In a motor drive, a board at mains voltage lies 13 mm off an earthed metal plate. This part insulates plate from board and holds the 165 mm high plastic shell, pushed on from the board's side. Positions are mm behind the drive's front and above its underside. The plate runs from 17.2 to 149.5. Hexagonal standoffs, 5.5 across flats, pass at (30.6, 8.5), (30.6, 71), (30.6, 140), (88.3, 8.5), (88.3, 140), (137.8, 8.5) and (113.1, 156.5), and wires at (92.5, 148). Devices touching the plate are 20 x 48 at (71.8, 93), 25 x 35 at (65.8, 28), 26.5 x 15.5 at (43.8, 54.5), 20 x 95 at (113.1, 92), a 9 wide strap at (22.3, 77) and a sensor at (71.8, 122), its lead upward. The shell's top and bottom walls, 2 thick at the plate, have windows 9 wide at 28 and 103.5, 8 to 11 off the plate. 20,000 yearly.

A sheet of film would insulate, but it could not hold the shell, so I mould one piece in flame-retardant PC-ABS. The floor is 1.5 mm thick and covers 128 x 160 mm of the plate. It is open only where devices must touch metal and where standoffs and wires pass. The opening round the 20 x 48 device leaves 0.3 to 0.4 mm a side, so it also locates it.

Four hooks, two at the top and two at the bottom, reach 0.9 mm into the shell's windows. They slope on the side that the shell comes from, so it rides over them and snaps shut. Pulling on the shell would lift the tray, so a pair of ribs stands behind each hook. They are 11.4 mm high and end 0.1 mm under the board, which holds the tray down without screws. The hooks' flanks lean 3.5 degrees, so the mould can shut along them and needs no slides. Their roots and the ribs' are rounded 0.75 mm.

CAD program (CadQuery, mm):

```python
"""Insulating tray. Insulates the power board from the sink, which is the earthed plate, and holds the shell.

x is 0 at the drive's front and negative behind it, and z is up from its underside. The plate's face lies at y = 50, and the board at smaller y.
"""

import math
import cadquery as cq

DRIVE_H = 165
DRIVE_L = 155
PLATE_T = 5.5
REAR = PLATE_T - DRIVE_L
SINK_Y = 50
SINK_FRONT = -17.2
FIN_PITCH = 8.25
FIN_T = (2, 1.4)  # root, tip
WALL = 2
MOULD_DRAFT = 0.6
SHUT_OFF = 3.5  # degrees, where steel shuts on steel
HOOK_X = (-103.5, -28)
HOOK_WINDOW = (9, 39, 42)
HOOK_BARB = 0.8
TRAY_T = 1.5
TRAY_RIBS = (-107, -100, -36, -25.5)  # a pair behind each hook; the power board holds the tray down by these
TRAY_RIB = (1.3, 12.5, 12)  # thick, long, middle from the end
HOOK_W = 7.6  # at its tip
SHORT_POST = 13


def between_fins(k):
    return SINK_FRONT - FIN_T[0] / 2 - (k + 0.5) * FIN_PITCH


STACK_POSTS = [(between_fins(1), 8.5), (between_fins(1), 71), (between_fins(1), 140), (between_fins(8), 8.5), (between_fins(8), 140)]
REAR_POSTS = [(between_fins(14), 8.5), (between_fins(11), DRIVE_H - 8.5)]
MODULE_AT = (between_fins(6), 93)
PEDESTAL = (20, 48, 4)
BRIDGE_AT = (between_fins(6), 28)
BRIDGE = (25, 35, 5.5, -48.2)  # long, wide, thick, x of its legs
CHOPPER_AT = (between_fins(3), 54.5)
CHOPPER = (26.5, 15.5, 5.5, -26.5)  # TO-3PF: long, wide, thick, x of its legs
CHOPPER_OFFSET = 3.25  # from its screw to its body's middle
RESISTOR_AT = (between_fins(11), 92)
RESISTOR = (20, 76, 7, 86)  # wide, long, thick, between its screws
SENSOR_AT = (between_fins(6), 122)
STRAP_AT = (between_fins(0), 77)
STRAP = (9, 0.8, 7.5)  # wide, thick, from its screw to the back of its upright
FAN_AT = (between_fins(8.5), 102)  # it blows into the fins over module and resistor
FAN = (80, 15, 3.5)  # square, deep, corner radius
FAN_LEAD_WELL = (12, 0.5)  # through the middle fin, for the grommet: diameter, depth in the base
FAN_LEAD_AT = (FAN_AT[0], FAN_AT[1] + (FAN[0] + FAN_LEAD_WELL[0]) / 2)


def lean(depth, angle):
    return depth * math.tan(math.radians(angle))


SHELL_ROOF = WALL + lean(SINK_Y - WALL, MOULD_DRAFT)  # the top wall where it meets the side
TRAY_EDGE = SHELL_ROOF + 0.1
HOOK_CATCH = HOOK_WINDOW[2] - 0.1


def rounded_plate(x, z, wide, long, radius):
    """A plate as thick as the tray, lying on the sink, with its middle at x and z."""
    return cq.Workplane("XZ", origin=(x, SINK_Y, z)).rect(wide, long).extrude(TRAY_T).edges("|Y").fillet(radius)


def hook_outline():
    """An upper hook of the tray as (y, z)."""
    root, z = SINK_Y - TRAY_T, DRIVE_H - TRAY_EDGE
    tip = DRIVE_H - WALL + HOOK_BARB
    return [(root, z), (HOOK_CATCH, z + 0.2), (HOOK_CATCH, tip), (HOOK_CATCH - 0.5, tip - 0.02), (HOOK_WINDOW[1] + 0.2, z - 0.1), (HOOK_WINDOW[1] + 0.2, z - 0.9), (root, z - 1.3)]


def hook_flanks(x):
    """A hook's width as (x, y), drawn on past its root; the mould's halves shut along these flanks."""
    tip, root = HOOK_WINDOW[1], SINK_Y + 1
    half = HOOK_W / 2 + lean(root - tip, SHUT_OFF)
    return [(x - half, root), (x - HOOK_W / 2, tip), (x + HOOK_W / 2, tip), (x + half, root)]


left, right = REAR + 3, SINK_FRONT - 1
floor = SINK_Y - TRAY_T

tray = (
    rounded_plate((left + right) / 2, DRIVE_H / 2, right - left, DRIVE_H - 2 * TRAY_EDGE, 2)
    .cut(rounded_plate(*MODULE_AT, PEDESTAL[0] + 0.6, PEDESTAL[1] + 0.8, 0.5))  # locates the pedestal
    .cut(rounded_plate(SENSOR_AT[0], SENSOR_AT[1] + 7, 8, 28, 1))
    .cut(rounded_plate(CHOPPER_AT[0] + CHOPPER_OFFSET, CHOPPER_AT[1], CHOPPER[0] + 2, CHOPPER[1] + 3, 1))
    .cut(rounded_plate(*STRAP_AT, STRAP[0] + 3, 2 * STRAP[2] + 2, 1))
    .cut(rounded_plate(BRIDGE_AT[0] + 6, BRIDGE_AT[1], BRIDGE[0] + 2, BRIDGE[1] + 2, 1))
    .cut(rounded_plate(*RESISTOR_AT, RESISTOR[0] + 10, RESISTOR[3] + 14, 2))
)
post_holes = (
    cq.Workplane("XZ", origin=(0, SINK_Y, 0))
    .pushPoints([*STACK_POSTS, *REAR_POSTS, FAN_LEAD_AT])
    .circle(3.4)
    .extrude(TRAY_T)
)
ribs = (
    cq.Workplane("XZ", origin=(0, floor, 0))
    .pushPoints([(x, z) for x in TRAY_RIBS for z in (TRAY_RIB[2], DRIVE_H - TRAY_RIB[2])])
    .rect(*TRAY_RIB[:2])
    .extrude(SHORT_POST - TRAY_T - 0.1, taper=MOULD_DRAFT)
)
tray = tray.cut(post_holes).union(ribs)

for x in HOOK_X:
    flanks = cq.Workplane("XY").polyline(hook_flanks(x)).close().extrude(DRIVE_H)
    hook = (
        cq.Workplane("YZ", origin=(x, 0, 0))
        .polyline(hook_outline())
        .close()
        .extrude(5, both=True)
        .intersect(flanks)
    )
    tray = tray.union(hook).union(hook.mirror("XY", (0, 0, DRIVE_H / 2)))

# ribs and hooks are rounded where they stand on the floor
standing = cq.selectors.BoxSelector((REAR, 0, 0), (0, floor - 1, DRIVE_H))
roots = cq.selectors.BoxSelector((REAR, floor - 0.01, TRAY_EDGE + 1), (0, floor + 0.01, DRIVE_H - TRAY_EDGE - 1))
tray = tray.faces(standing).edges(roots).fillet(TRAY_T / 2)

result = tray
```
